This beam closes the front of a low welded machine frame, 1250 wide and 1050 deep over its outside faces, with its top 310 above the floor.

- Side beams meet it at both corners, and a leg stands under each corner.
- Two steel pads, 36 deep and 119 long, are welded on top at 195 either side of the middle. Their centre line is 19 behind the front face. Each brings down 250 N. A steel rail of 35 diameter, clamped in a support on each pad, runs back to a second pad on a cross beam, 358 behind.
- A starter box hangs on the front near the right corner. Its M5 fixing screws are 551 and 595 right of the middle, 42 below the top. Its M5 earth screws are at 536 and 610, 19 below the top.
- The shop is dry, with abrasive dust.
- 30 are needed a year.

The beam needs a flat front for the box, a top wide enough for the pads and little sag. S235 channel, 75 x 40 x 5 with its web outward, gives all three from stock. The 40 mm flange carries the 36 mm pads.

I check it as if it were free to turn at its corners. Each 250 N acts 430 from an end, which makes 107 N m. On a section modulus of 16.1 cm³ that is 7 MPa, and the sag is 0.14 mm. The load also stands 31 behind the channel's shear centre, which lies in front of the web, so each pad gets 7.7 N m of twist. The channel alone would turn by up to 0.4 degrees under it, but the rail, clamped at both ends, keeps the pad level. The pads are milled after welding, so only the changing part of the load matters.

The channel is sawn to 1250 with 45 degree mitres, so web and flanges run on round the corner into the side beams. Four M5 holes go straight through the 5 mm web for the box and its earth. The rest stays plain, and it is painted after welding. The threads are plugged for that, and a circle of 13 mm is masked on the web round both earth holes, since paint there could leave the machine without a sure earth. Each earth screw clamps a brass spacer of 10 mm onto that bare steel, and a rubber washer of 16 mm round the spacer covers the rest.

The part in OpenSCAD (millimetres):

```openscad
// Front member. The origin is in the middle of its front face, 37.5 below the top; Y points to the rear.

$fn = 96;

FRAME_W = 1250;
FRAME_TOP = 310;
CHANNEL_H = 75;
CHANNEL_W = 40;
CHANNEL_T = 5;
CHANNEL_Z = FRAME_TOP - CHANNEL_H / 2;
BOX_AT = [573, FRAME_TOP - 160];  // x, z
EARTH_STUDS = [for (x = [-37, 37]) [x, 141]];
BOX_SCREWS = [[-22, 118], [22, 118], [13, 24]];  // two into the front member and one into the leg, each with a large washer on the wall
ON_MEMBER = concat(EARTH_STUDS, [BOX_SCREWS[0], BOX_SCREWS[1]]);

eps = 0.1;

// Holes through the web, at [x, z].
module holes(places, d) {
    for (p = places)
        translate([p[0], -eps, p[1]])
            rotate([-90, 0, 0])
                cylinder(h = CHANNEL_T + 2 * eps, d = d);
}

// Channel along X with the back of its web on y = 0.
module channel(length) {
    top = CHANNEL_H / 2;
    rotate([90, 0, 90])
        linear_extrude(length, center = true)
            polygon([
                [0, top], [CHANNEL_W, top],
                [CHANNEL_W, top - CHANNEL_T], [CHANNEL_T, top - CHANNEL_T],
                [CHANNEL_T, CHANNEL_T - top], [CHANNEL_W, CHANNEL_T - top],
                [CHANNEL_W, -top], [0, -top]
            ]);
}

// Channel with both ends cut at 45 degrees, longest at the web.
module mitred_channel(length) {
    long = length / 2 + eps;
    short = length / 2 - CHANNEL_W - eps;
    intersection() {
        channel(length + 2 * eps);
        linear_extrude(CHANNEL_H + 2 * eps, center = true)
            polygon([
                [long, -eps], [short, CHANNEL_W + eps],
                [-short, CHANNEL_W + eps], [-long, -eps]
            ]);
    }
}

module front_member() {
    difference() {
        mitred_channel(FRAME_W);
        // M5 for the starter and its earth screws
        holes([for (p = ON_MEMBER) [BOX_AT[0] + p[0], BOX_AT[1] + p[1] - CHANNEL_Z]], 5);
    }
}

front_member();
```
